This is the part the player holds and turns: a translucent cover over nine fixed lit cells, six to a cube, 60,000 a year.

Heights run along its axis from the cube's middle.
- It snaps on a driven cross and must prise off again. The cross's top is at 36.8 mm. Its four arms point to the cap's corners, 10.8 mm tip to tip, 1.75 mm wide and 1.6 mm thick. Its hub has a 6.8 mm bead from 32.2 to 33 mm, and a 6.4 mm waist above.
- The lamp unit reaches a radius of 20.3 mm. Its eight stop studs end at 36.3 mm. Its film, from 33.6 to 33.8 mm, leaves a 9.4 mm hole round the hub.
- A push key below reaches up to 27 mm, and a squeezed cap sinks 0.5 mm.
- A charging plug, grip 10.6 x 8.5 mm, enters from one side with its axis at 27.9 mm, at any quarter turn.
- Identical caps sit on the neighbouring faces, and both may stand at 45 degrees.

The drive gives 10.8 mN m. Fingers press with up to 30 N.

Smoked polycarbonate is tough, lets the light through and bends enough for a snap. The cap is a moulded shell 44.5 mm square and 10 mm deep with a 1.2 mm wall, its skirt ending at 28 mm.

An uncut corner would sweep 30 mm and hit a neighbour whose skirt also starts at 28 mm. The corners are therefore coned back from a radius of 26.5 mm at 47 degrees, which leaves 2.1 mm between two caps at 45 degrees. All four sides are notched 4.4 mm deep, 11.4 mm wide at the top and 12.6 mm at the mouth, so any of them lets the plug in.

Under the ceiling a ring is split into four fingers. The 1.8 mm slots between them hold the cross's arms and carry the torque. Each finger ends in a 0.25 mm barb, shallow enough to strip off the mould's core once the steel round the fingers has drawn back. Snapping on bends it 0.3 mm over 4.6 mm. As the finger is curved, its inner corners lie 0.82 mm from the section's neutral axis: 3 x 0.82 x 0.3 / 4.6² = 3.5% strain. Polycarbonate takes about 4% once, but only some 2.4% again and again, so repeated prising off is to be tested.

The barb's upper face slopes at 45 degrees. Only 30 degrees from level, it would lock at a friction of tan 30° = 0.58, which polycarbonate on polycarbonate can reach, and then the cap wouldn't prise off. At 45 degrees it locks only at a friction of 1. The underside of the hub's bead must slope alike, as a flatter one would foul the barb. This is asked of the cross's designer: a chamfer of 0.3 x 0.3 mm, from 6.2 mm across at 32.2 mm to the full 6.8 mm at 32.5 mm.

CAD program (CadQuery, mm):

```python
"""Cap, top up. Heights start at the skirt's edge, 28 mm from the cube's middle."""

import math
import cadquery as cq

CAP, CAP_DEEP, CAP_CORNER, CAP_EDGE = 44.5, 10, 3.5, 3
CAP_WALL = 1.2
NOTCH_TOP, NOTCH_MOUTH, NOTCH_DEEP, NOTCH_R = 11.4, 12.6, 4.4, 1.4  # any of the four passes the largest grip of a USB micro-B plug, 10.6 x 8.5
RELIEF_R, RELIEF_ANGLE = 26.5, 47  # the skirt's corners are coned off, so that two caps pass each other at 45 degrees
DIMPLE_D, DIMPLE_DEEP = 4, 0.1  # round the gate
DRAFT = 1
GRIP = 0.05  # the fingers' bore is this much smaller in radius than the hub's bead
CROSS_R, CROSS_ARM, CROSS_HUB_D = 5.4, 1.8, 6.8
HUB_H = 4.6
BARB, BARB_SLOPE, BARB_LAND, BARB_RAMP = 0.25, 45, 0.3, 0.5  # the deepest barb that strips off the core; a flatter slope could lock on the hub's bead
FINGER_ROOT, FINGER_TIP = 1.1, 1


def cap_body(inset):
    """The solid form of a cap, that far inside its outer face."""
    outline = cq.Sketch().rect(CAP - 2 * inset, CAP - 2 * inset).vertices().fillet(CAP_CORNER - inset).reset()
    return (
        cq.Workplane("XY")
        .placeSketch(outline)
        .extrude(CAP_DEEP - inset, taper=DRAFT)
        .faces(">Z")
        .edges()
        .fillet(CAP_EDGE - inset)
    )


def skirt_notch():
    """Outline of a notch in the cap's skirt, with its flared mouth."""
    side = [(NOTCH_TOP / 2, NOTCH_DEEP), (NOTCH_MOUTH / 2, 0), (NOTCH_MOUTH, 0), (NOTCH_MOUTH, -1)]
    points = side[::-1] + [(-x, z) for x, z in side]
    corners = cq.selectors.BoxSelector((-NOTCH_TOP, -2, -1), (NOTCH_TOP, NOTCH_DEEP + 1, 1))
    return cq.Sketch().polygon(points + points[:1]).vertices(corners).fillet(NOTCH_R).reset()


ceiling, hub = CAP_DEEP - CAP_WALL, CROSS_HUB_D / 2 - GRIP  # the fingers stay sprung on the hub's bead
catch = ceiling - HUB_H
tip = catch - BARB_LAND - BARB_RAMP

cap = cap_body(0).cut(cap_body(CAP_WALL))
for plane in ("XZ", "YZ"):
    cap = cap.cut(cq.Workplane(plane).placeSketch(skirt_notch()).extrude(CAP, both=True))

relief = (
    cq.Workplane("XZ")
    .polyline([
        (RELIEF_R, 0),
        (RELIEF_R + CAP_DEEP, 0),
        (RELIEF_R + CAP_DEEP, CAP_DEEP * math.tan(math.radians(RELIEF_ANGLE))),
    ])
    .close()
    .revolve(360, (0, 0, 0), (0, 1, 0))
)
cap = cap.cut(relief)

# a barbed ring, parted into four fingers whose roots hold the cross's arms
ring = (
    cq.Workplane("XZ")
    .polyline([
        (hub, ceiling),
        (hub, catch + BARB * math.tan(math.radians(BARB_SLOPE))),
        (hub - BARB, catch),
        (hub - BARB, catch - BARB_LAND),
        (hub, tip),
        (hub + FINGER_TIP, tip),
        (hub + FINGER_ROOT, ceiling),
    ])
    .close()
    .revolve(360, (0, 0, 0), (0, 1, 0))
)
cap = cap.union(ring)

for y in (1, -1):
    arm = (
        cq.Workplane(cq.Plane(origin=(0, 0, ceiling), xDir=(1, y, 0), normal=(0, 0, -1)))
        .rect(2 * CROSS_R, CROSS_ARM)
        .extrude(ceiling - tip, taper=-DRAFT)
    )
    cap = cap.cut(arm)

dimple = cq.Workplane("XY", origin=(0, 0, CAP_DEEP)).circle(DIMPLE_D / 2).extrude(-DIMPLE_DEEP)
result = cap.cut(dimple)
```
